In a small dosing drive, a motor pinion turns a lead screw through this gear. Datum x = 0 is the lower end of the pinion's teeth, on the screw's axis.
- Pinion: nylon, 17 teeth, module 0.5, 20°, 3 mm wide, centre distance 10 mm, teeth thinned 0.06 mm.
- Screw shaft: Ø3 mm, with a flat 1.1 mm from the axis from x −0.5 upward.
- Below: a bearing's inner ring, Ø4.3 mm outside, ends at x −2. The outer ring must not be touched.
- Above: a washer at x 7.
- Beside: a circuit board, 6.8 mm from the axis. From x 4.4 upward a sensor on it comes within 2.8 mm of the axis. Neither may be touched.
- Torque up to 33 N mm and speed up to 443 rpm, in both directions.
- It must slide on by hand.
- 5,000 a year, 15 to 40 °C.

The centre distance settles the teeth: 2 x 10 / 0.5 − 17 = 23. At 33 N mm the tooth force is 33 / 5.75 = 5.7 N. Over 3 mm of width that is about 11 MPa at the root, which acetal carries easily. It also runs quietly against nylon.

The hub does the locating. It reaches down to x −2 and narrows to 4.3 mm, so it meets only the inner ring. Upward it runs to x 6.6, leaving 0.4 mm before the washer.

The bore is 3.04 mm. Its flat, 1.12 mm from the axis, runs the 6.6 mm above x = 0 and spreads the torque over that length. Below, the bore is round, because the shaft is still round where it leaves the bearing. Moulding gives teeth, hub and flat in one shot.

The part in build123d (millimetres):

```python
"""Gear."""

from math import acos, cos, pi, radians, sin, tan
from build123d import *

CUT = Mode.SUBTRACT
MODULE = 0.5
GEAR_TEETH = 23
GEAR_X = 161
GEAR_W = 3
MOUNT_X = 157
MOUNT_T = 2
JOURNAL_D = 3
FLAT = 1.1
DISC_X = 168


def turned(profile, axis=Axis.X):
    """A round body from (place along the axis, radius) points."""
    with BuildPart() as p:
        with BuildSketch(Plane.XY if axis == Axis.X else Plane.ZX):
            Polygon(*profile, align=None)
        revolve(axis=axis)
    return p.part


def ring(start, end, d, bore=0, axis=Axis.X):
    return turned([(start, bore / 2), (end, bore / 2), (end, d / 2), (start, d / 2)], axis)


def block(x0, x1, y0, y1, z0, z1):
    return Solid.make_box(x1 - x0, y1 - y0, z1 - z0, Plane((x0, y0, z0)))


def flatted(start, end, d, flat):
    with BuildPart() as p:
        add(ring(start, end, d))
        add(block(start, end, flat, d, -d, d), mode=CUT)
    return p.part


def spur(teeth):
    """Involute teeth of 20 degrees, each thinned 0.06 for backlash."""
    r = MODULE * teeth / 2
    base, root, tip = r * cos(radians(20)), r - 1.25 * MODULE, r + MODULE

    def flank(radius, tooth, side):
        roll = acos(min(base / radius, 1))
        half = (pi * MODULE / 2 - 0.06) / (2 * r) + tan(radians(20)) - radians(20) - tan(roll) + roll
        angle = 2 * pi * tooth / teeth + side * half
        return radius * cos(angle), radius * sin(angle)

    with BuildPart() as p:
        with BuildSketch(Plane.YZ):
            with BuildLine():
                for k in range(teeth):
                    for side in (-1, 1):
                        ThreePointArc(*[flank(radius, k, side) for radius in (base, r + 0.1, tip)])
                    Line(flank(tip, k, -1), flank(tip, k, 1))
                    Polyline(flank(base, k, 1), flank(root, k, 1), flank(root, k + 1, -1), flank(base, k + 1, -1))
            make_face()
        extrude(amount=GEAR_W, dir=(1, 0, 0))
    return p.part


start, end = MOUNT_X + MOUNT_T - GEAR_X, DISC_X - GEAR_X - 0.4
with BuildPart() as p:
    add(spur(GEAR_TEETH))
    add(turned([(start, 0), (start, 2.15), (0, 3), (GEAR_W, 2.5), (end, 2.4), (end, 0)]))
    add(flatted(start, end, JOURNAL_D + 0.04, FLAT + 0.02), mode=CUT)
    add(ring(start, 0, JOURNAL_D + 0.04), mode=CUT)

result = p.part
```
